Each motor pod on our washing drone has a speed controller on either flank. I need the wall that carries one of them; 800 a year.

Measure from the rotor axis and the pod's mid-height. An upper and a lower motor mount offer M3 threads at ±17 mm along the arm and ±21.5 mm in height. The mounts' edges form the seat, 39 mm out from the arm's centreline. Neighbouring covers begin 30 mm outboard and 30.2 mm inboard of the axis. Their skin is 42 mm out at mid-height. At ±21.5 mm in height the outboard cover is still 42 mm out and the inboard one 40.9 mm; beyond that both slope in at 45°. Water from the motors leaves over the mounts' edges in gutters whose floors lie at ±26.5 mm.

The controller, 58 × 32 × 15 mm and 65 g, sits on the inside, with two M3 threads 48 mm apart at mid-height. It passes about 310 W in hover and sheds its losses through its flat metal base. Rotor wash and spray sweep the outside.

The wall is really a heat sink that happens to close the pod. A plastic cover would trap the controller's heat, so I make it a flat 6061-T6 plate. The controller's base lies on one face and the rotors blow over the other. It is laser-cut and painted against the spray.

At 1.5 mm thick it ends 40.5 mm out, inside the 42 mm line of the covers next to it. Only its top and bottom edges stand proud, by up to 4.6 mm, where the covers slope in; the mounts' edges do so too. It is 60 mm long, to fill the gap between the covers with 0.2 mm to spare for the paint, and 53 mm high. That height matters: its edges lie level with the gutter floors at ±26.5 mm, so water runs out over them and isn't dammed up in the pod.

Four 3.4 mm holes take the screws into the two mounts, and the plate then ties upper and lower mount together as a shear web. Two more at ±24 mm hold the controller.

The part in build123d (millimetres):

```python
"""Pod cheek, drawn lying flat: x runs along the arm from the rotor axis, y is the height from the pod's middle, and z the thickness."""

from build123d import *

POD_L = 60
POD_H = 56
CHEEK_T = 1.5
GUTTER_T = 1.5
CHEEK_SCREW_X, POD_SCREW_Z = 17, 21.5
ESC_HOLES = (-24, 24)
CLEAR = {3: 3.4, 4: 4.5, 5: 5.5, 6: 6.6}


def holes(d, centres):
    with Locations(*centres):
        Circle(d / 2, mode=Mode.SUBTRACT)


with BuildPart() as cheek:
    with BuildSketch():
        RectangleRounded(POD_L, POD_H - 2 * GUTTER_T, 1.5)
        holes(CLEAR[3], [(x, z) for x in (-CHEEK_SCREW_X, CHEEK_SCREW_X) for z in (-POD_SCREW_Z, POD_SCREW_Z)] + [(x, 0) for x in ESC_HOLES])
    extrude(amount=CHEEK_T)

result = cheek.part
```
